- The turning part of a wok stirrer's head, from which two tools hang.
- Datum: spindle axis and the spindle's shoulder; z down.
- Spindle: 15 mm, ends at z 28, with a 5 × 5 × 25 key standing 2 proud at 0°. A screwed washer, 22 across, must clamp the hub against the shoulder.
- Above: a still housing, 95 across, ends 0.5 over the shoulder. Its face seal, 89 to 94.6 across, rubs on the hub.
- At 0°: a 16 mm stainless rod is welded on, its axis meeting radius 47.5 at z 14.5, sloping down and out at 38° from vertical.
- At 180°, 30 off the axis: a bearing 28 × 7, level with the shoulder, and below it a pressed-in quill with a 28.03 mm spigot, 21.5 long.
- 150 N on the tool under the quill, 252.5 below the shoulder; spindle torque 45 N m at most.
- Steam, splashes, daily washing. 300 a year.

The neighbours nearly settle the height. A hub 28.5 tall is 0.5 longer than the spindle's end, so the washer clamps it and not the spindle. It also takes the bearing and the quill's spigot exactly, 7 + 21.5. The slanted rod's end takes up 16 / sin 38° = 26 mm of that height.

At 95 across it continues the housing's outline and gives the seal its track. It is turned from 304, which washes well and welds to the rod.

The bore for bearing and quill runs straight through, 0.01 under 28, which presses the bearing by 0.01 and the quill by 0.04. It leaves 8.5 mm to the spindle's bore and 3.5 to the outside. The keyway lies on the other side, where there is most metal. At 45 N m the key pushes with 6 kN on 20 × 2 mm, or 150 MPa.

Welding the rod on pulls the hub, so the seal's face is skimmed and the quill's bore cut only afterwards. A 1 mm chamfer breaks the lower edge. It leaves 2.5 mm of wall beside the quill there, and starts at z 27.5, just where the rod's end stops, so the whole rod is backed. A 3 mm chamfer would leave only 0.5 mm of wall, and the lowest 2 mm of the rod's end would hang over it.

The model, in CadQuery:

```python
"""Stirrer hub. Here z runs up, and the spindle's shoulder lies at z = -47.5; 0 degrees is +x."""

import cadquery as cq

PRESS = 0.01  # interference of a bearing's seat: m5 on a shaft, N7 in a bore
HUB_D = 95
HUB_TOP = -47.5
HUB_BOTTOM = -76
TINY = (15, 28, 7)
MODULE = 1.25
SUN_TEETH = 31
PLANET_TEETH = 17
ORBIT = MODULE * (SUN_TEETH + PLANET_TEETH) / 2
HUB_BORE = 15

KEYWAY = 2.3  # DIN 6885: depth in the hub for a 5 x 5 key

hub = (
    cq.Workplane("XY", origin=(0, 0, HUB_BOTTOM))
    .circle(HUB_D / 2)
    .extrude(HUB_TOP - HUB_BOTTOM)
    .faces("<Z")
    .chamfer(1)  # the lower chamfer spares the quill's wall and the rod's end
    .faces(">Z")
    .chamfer(0.3)
    .faces(">Z")
    .workplane(origin=(0, 0, HUB_TOP))
    .hole(HUB_BORE)
    .edges("%CIRCLE")
    .edges(cq.selectors.RadiusNthSelector(0))
    .chamfer(0.3)
)

keyway = cq.Workplane("XY", origin=(0, 0, HUB_BOTTOM)).box(
    HUB_BORE / 2 + KEYWAY, 5, HUB_TOP - HUB_BOTTOM, centered=(False, True, False)
)
hub = hub.cut(keyway)

hub = hub.faces(">Z").workplane(origin=(-ORBIT, 0, HUB_TOP)).hole(TINY[1] - PRESS)

result = hub
```
